This part closes the aft end of an oil-filled underwater thruster, where the propeller shaft comes out.

Datum: the end face of the bearing housing; aft is positive.

- Housing: 62 mm bore, four M6 threads, 17 deep, on an 80 mm circle. The last bearing's outer ring ends at −18 and must be held there against 400 N of astern thrust.
- Shaft: 28 mm. A 45 mm bearing nut and a 41 mm seal head turn inside this part.
- Fixed seal ring to EN 12756: 43 mm diameter, 8 long, running face at +52, fitted from inside.
- A ring that turns with the propeller begins at +70.
- Outside: continue the hull's cone, 142 mm diameter at the datum, narrowing at 18° a side.
- Oil inside stands up to 0.7 bar above the sea.
- 6 a year.

Everything except the screw holes is round about one axis, so it is turned from 6061-T6 bar. Painting protects it in the sea.

An 18 mm spigot enters the housing and ends 0.1 mm from the bearing, which it holds against astern thrust. A groove for a 3 mm O-ring seals it. The 53 mm bore clears the 45 mm nut by 4 mm a side and leaves 2.15 mm of metal under the groove, enough for 0.7 bar.

The seal ring's pocket opens inward, with a 20° lead-in for its rubber. Behind it the bore drops to 30 mm, so the oil's pressure pushes the ring onto a shoulder and not out.

The outside tapers from 141 to 98 mm and ends at +68, 2 mm short of the turning ring. Screw heads sink 23 mm, so 60 mm screws reach 15 mm into the housing.

The model, in build123d:

```python
"""Seal carrier. z runs aft; the brief's datum, the end face of the bearing housing, lies at z = 360 (NECK_END)."""

import math
from typing import NamedTuple
from build123d import *

HULL_R = 350
SHOULDER_X, SHOULDER_R = -4030, 850
CONE_X, CONE_END_X, CONE_ANGLE = -4520, -4900, 18
LEAD_IN = 2
CORD_GROOVE = {5.33: (6.2, 4.4), 3: (4, 2.35)}  # width, depth
PORT_D = 15.875
POWER_D = 25.4
PORT_PITCH = {PORT_D: 1.411, POWER_D: 1.814}
TAIL_X = -4540
THRUST_BEARING = (30, 62, 16)
THRUST_BEARING_Z = 310
NECK_END = TAIL_X - CONE_END_X
CARRIER_END = 428
CARRIER_BOLT_R = 40
SEAL_D = 28
SEAL_OD = 43
SEAL_Z = 412
SEAL_SEAT_L = 8
PITCH = {3: 0.5, 4: 0.7, 5: 0.8, 6: 1, 8: 1.25, 10: 1.5, 12: 1.75, 16: 2, 20: 2.5, **PORT_PITCH}
CLEAR = {3: 3.4, 4: 4.5, 5: 5.5, 6: 6.6, 8: 9, 10: 11, 12: 13.5, 16: 17.5}
HEAD = {3: 5.5, 4: 7, 5: 8.5, 6: 10, 8: 13, 10: 16, 12: 18, 16: 24}
SINK_D = 13.44  # ISO 10642 M6
UNDER = (Align.CENTER, Align.CENTER, Align.MAX)
FLIP = Rot(180, 0, 0)


def cos(angle):
    return math.cos(math.radians(angle))


def tan(angle):
    return math.tan(math.radians(angle))


def up(z):
    return Pos(0, 0, z)


def lifted(places, z):
    return [place * up(z) for place in places]


def bolt_circle(r, count, z, start=0, down=False):
    return [Rot(0, 0, start + 360 * k / count) * Pos(r, 0, z) * (FLIP if down else Pos()) for k in range(count)]


def shoulder_r(x, depth=0):
    return HULL_R - SHOULDER_R + math.sqrt((SHOULDER_R - depth) ** 2 - (x - SHOULDER_X) ** 2)


def cone_r(x, depth=0):
    return shoulder_r(CONE_X) + (x - CONE_X) * tan(CONE_ANGLE) - depth / cos(CONE_ANGLE)


def broken(points, size=0.5):
    """A turned outline (radius, length), anticlockwise, with its sharp outer corners chamfered."""
    out = []
    for a, b, c in zip(points[-1:] + points, points, points[1:] + points[:1]):
        come, go = (Vector(b) - Vector(a)).normalized(), (Vector(c) - Vector(b)).normalized()
        if b[0] > 0 and come.cross(go).Z > 0.9:
            out += [tuple(Vector(b) - come * size)[:2], tuple(Vector(b) + go * size)[:2]]
        else:
            out.append(b)
    return out


def half_section(points):
    with BuildSketch(Plane.XZ) as section:
        Polygon(*points, align=None)
    return section.sketch


def groove(d, z, cord):
    """The section of an O-ring groove from z upward, in a spigot of diameter d."""
    width, depth = CORD_GROOVE[cord]
    return [(d / 2 - depth, z), (d / 2 + 1, z), (d / 2 + 1, z + width), (d / 2 - depth, z + width)]


class Holes(NamedTuple):
    """Like holes. Each place is a mouth, with z out of the piece; kind is drill, point (its cone drawn), tap, ream, sink, slot, port or flat."""

    places: list
    d: float
    depth: float
    kind: str = "drill"
    drilled: float = 0  # depth of the tap drill, where it isn't three pitches more
    length: float = 0  # by which a slot, which is countersunk, or a port is drawn out along x

    @property
    def core(self):
        return round((self.d - PITCH[self.d]) * 10 + 0.01) / 10

    @property
    def core_depth(self):
        return self.drilled or self.depth + 3 * PITCH[self.d]


def slot_cutter(holes):
    with BuildPart() as cutter:
        with BuildSketch():
            SlotCenterToCenter(holes.length, holes.d)
        extrude(amount=-holes.depth - 3)
        if holes.kind == "slot":
            for z, width in ((0, SINK_D + 2), ((holes.d - SINK_D) / 2 - 1, holes.d)):
                with BuildSketch(Plane.XY.offset(z)):
                    SlotCenterToCenter(holes.length, width)
            loft(ruled=True)
    return cutter.part


def cut_holes(*sets):
    for holes in sets:
        cutter = slot_cutter(holes) if holes.length else None
        with Locations(lifted(holes.places, 1)):
            if cutter:
                add(cutter, mode=Mode.SUBTRACT)
                continue
            Cylinder(holes.d / 2, holes.depth + 1, align=UNDER, mode=Mode.SUBTRACT)
            if holes.kind == "tap":
                Cylinder(holes.core / 2, holes.core_depth + 1, align=UNDER, mode=Mode.SUBTRACT)
            if holes.kind == "point":
                with Locations(up(-holes.depth - 1)):
                    Cone(0, holes.d / 2, holes.d / 2 / tan(59), align=UNDER, mode=Mode.SUBTRACT)
            if holes.kind == "sink":
                Cone(holes.d / 2 - 0.5, SINK_D / 2 + 1, (SINK_D - holes.d) / 2 + 1.5, align=UNDER, mode=Mode.SUBTRACT)


def turned(outline, *holes, grooves=()):
    with BuildPart() as piece:
        revolve(half_section(outline), Axis.Z)
        for section in grooves:
            revolve(half_section(section), Axis.Z, mode=Mode.SUBTRACT)
        cut_holes(*holes)
    return piece.part


CARRIER_BOLTS = bolt_circle(CARRIER_BOLT_R, 4, NECK_END)
THRUST_END = THRUST_BEARING_Z + 2 * THRUST_BEARING[2]
SEAL_CARRIER = broken([
    (26.5, THRUST_END + 0.1), (THRUST_BEARING[1] / 2 - 0.02, THRUST_END + 0.1), (THRUST_BEARING[1] / 2 - 0.02, NECK_END), (cone_r(CONE_END_X) - 0.6, NECK_END), (cone_r(CONE_END_X) - 0.6, NECK_END + 2),
    (cone_r(TAIL_X - CARRIER_END), CARRIER_END), (SEAL_D / 2 + 1, CARRIER_END), (SEAL_D / 2 + 1, SEAL_Z + SEAL_SEAT_L), (SEAL_OD / 2, SEAL_Z + SEAL_SEAT_L),
    (SEAL_OD / 2, SEAL_Z + LEAD_IN), (SEAL_OD / 2 + LEAD_IN * tan(20), SEAL_Z), (26.5, SEAL_Z),
])
CARRIER_GROOVE = groove(THRUST_BEARING[1], NECK_END - 9, 3)
CARRIER_L, CARRIER_SUNK = CARRIER_END - NECK_END, 23
SEAL_CARRIER_HOLES = [Holes(lifted(CARRIER_BOLTS, CARRIER_L), HEAD[6] + 1, CARRIER_SUNK, "flat"), Holes(lifted(CARRIER_BOLTS, CARRIER_L), CLEAR[6], CARRIER_L)]

result = turned(SEAL_CARRIER, *SEAL_CARRIER_HOLES, grooves=[CARRIER_GROOVE])
```
